- Links the thumb button of a 25 µL syringe to the soft cap that seals its 0.84 mm bore. Stroke 45 mm. In normal sliding this part should run clear of the glass.
- Datum: the inside of the cap's 0.4 mm floor, where this part's front end bears.
- Cap: 0.8 mm outside, with a 0.55 mm hole running 2.6 mm back from the datum. Its skirt can be squeezed inward after fitting. It must follow a 0.7 N pull; its material flows at 18 MPa.
- With the plunger home, the finger flange's rear face is 70.4 mm behind the datum. The button's front must stay at least 10 mm behind that, and its 0.8 mm blind hole is 3.2 mm deep.
- Push: 20 N when home, 0.9 N at full draw.
- Solvent rinses; 20,000 a year.

Stock hard-drawn 304 wire, 0.7 mm thick, clears the bore by 0.07 mm a side. Its length is 70.4 + 10.3 + 3.2 = 83.9 mm, which leaves the fingertips 10.3 mm.

Stiffness is the worry. At full draw about 55 mm stands free, and with the button unguided I estimate buckling at 1.5 N, against the 0.9 N needed. That is thin, but a thicker wire would soon rub on the glass.

The front 2.6 mm is turned down to carry the cap. A head of 0.55 mm, 0.7 mm long and lightly chamfered, slides into the hole. Behind it a 0.4 mm neck gives the skirt somewhere to go. The ledge between them is 0.11 mm², worth 2 N at 18 MPa, three times the pull. If the neck took all of the thumb's 20 N, it would see 160 MPa, which is mild for hard-drawn wire. All cuts lie close to the collet, so the thin stub doesn't whip.

The model, in CadQuery:

```python
"""Plunger."""

import cadquery as cq

BARREL_L = 77
NOSE_TO_ZERO = 7
ZERO_Z = BARREL_L - NOSE_TO_ZERO
FLANGE_T = 2.2
SOCKET_DEPTH = 1.4
FLANGE_FLOOR = FLANGE_T - SOCKET_DEPTH
BUTTON_HOLE_DEPTH = 3.2
SEAL_L = 3
SEAL_FLOOR = 0.4
WIRE_D = 0.7
BOSS_TO_FLANGE = 10.3  # with the plunger home
BOSS_X = -(FLANGE_FLOOR + BOSS_TO_FLANGE)
WIRE_L = ZERO_Z - SEAL_FLOOR - BOSS_X + BUTTON_HOLE_DEPTH
STUB_L = SEAL_L - SEAL_FLOOR
HEAD_D, HEAD_L, HEAD_EDGE, NECK_D = 0.55, 0.7, 0.05, 0.4  # the cap slides over the head, and is swaged into the neck

plunger = (
    cq.Workplane("XY")
    .circle(HEAD_D / 2)
    .extrude(-HEAD_L)
    .faces(">Z")
    .edges()
    .chamfer(HEAD_EDGE)
    .faces("<Z")
    .workplane()
    .circle(NECK_D / 2)
    .extrude(STUB_L - HEAD_L)
    .faces("<Z")
    .workplane()
    .circle(WIRE_D / 2)
    .extrude(WIRE_L - STUB_L)
)

result = plunger
```
